Design the upper half of a split clamp that hangs a 30 mm tubular rotor boom under a drone's wing; four per aircraft make 240 a year. From the boom's axis, the wing's seat lies 20 mm above, and two M5 bolts come down through it 25 mm to either side, reaching 11 to 17 mm below the seat. The lower half is drawn up by four M3 screws, 25 mm to either side and 9.5 mm fore and aft, whose tips end 8 mm above the axis. The boom is drawn tube, within 0.1 mm of its size, with a 3 mm dowel on top to set it upright. It pushes up with as much as 510 N or pulls down with 390 N, and must stay clamped when it is taken off the wing.

The bore, the seat, six threads and a dowel hole must agree closely, so I mill the clamp from 6061-T6. It is 62 mm wide and 26 mm long on the tube, with a 30.1 mm bore. The parting face stands 0.2 mm above the axis, which leaves a gap for the screws to close on the tube.

Only the middle 12 mm rises to the wing, as a bridge with the M5 threads. Beyond it the metal falls to a 3.45 mm arch and flat ears, which saves weight and bares the ears for the M3 threads. The ears' backs lie at 7.5 mm, giving 7.3 mm of thread.

The crown is weakest: 4.95 mm thick, less the 3.05 mm dowel hole. Taken as a plain beam between the bolts, it bends by 510 x 50 / 4 = 6,375 N mm over 36.5 mm³, or 175 MPa, against a yield near 275 MPa. The arch beside it helps further.

The model, in CadQuery:

```python
"""Boom clamp."""

import cadquery as cq

BOOM_D = 30
CLAMP_PITCH = 50
CLAMP_TOP = 20
CLAMP_WIDE = 62
CLAMP_R = 18.5
CLAMP_BLEND = 5.5
CLAMP_LONG, CLAMP_BRIDGE, CLAMP_GAP, CLAMP_SCREWS = 26, 12, 0.4, (CLAMP_PITCH, 19)  # the gap suits drawn tube within 0.1 of its size
CLAMP_EAR = {1: 7.5, -1: 8}  # from the boom's axis to the back of the ears: upper half, cap
CLOCK_HOLE = 3.05


def make_boom_clamp():
    """The upper half. The wing's two bolts go into its bridge, the cap's four screws into its ears. The boom's axis is the Z axis here, and +Y points up to the wing."""
    # an arch with two ears
    clamp = (
        cq.Workplane("XY")
        .cylinder(CLAMP_LONG, CLAMP_R)
        .union(cq.Workplane("XY").box(CLAMP_WIDE, 2 * CLAMP_EAR[1], CLAMP_LONG))
        .edges("|Z")
        .edges(cq.selectors.BoxSelector((-CLAMP_R, 0, -CLAMP_LONG), (CLAMP_R, CLAMP_TOP, CLAMP_LONG)))
        .fillet(CLAMP_BLEND)
    )

    # the bridge that bears on the wing
    bridge = cq.Workplane("XY").box(CLAMP_WIDE, CLAMP_TOP, CLAMP_BRIDGE, centered=(True, False, True))

    bore = cq.Workplane("XY").cylinder(2 * CLAMP_LONG, BOOM_D / 2 + 0.05)
    lower_half = (
        cq.Workplane("XY")
        .center(0, (CLAMP_GAP - CLAMP_WIDE) / 2)
        .box(2 * CLAMP_WIDE, CLAMP_WIDE, 2 * CLAMP_LONG)
    )
    holes = (
        cq.Workplane("XZ")
        .circle(CLOCK_HOLE / 2)
        .pushPoints([(-CLAMP_PITCH / 2, 0), (CLAMP_PITCH / 2, 0)])
        .circle(2.5)
        .rarray(*CLAMP_SCREWS, 2, 2)
        .circle(1.5)
        .extrude(-CLAMP_TOP)
    )
    return clamp.union(bridge).cut(bore).cut(lower_half).cut(holes)


result = make_boom_clamp()
```
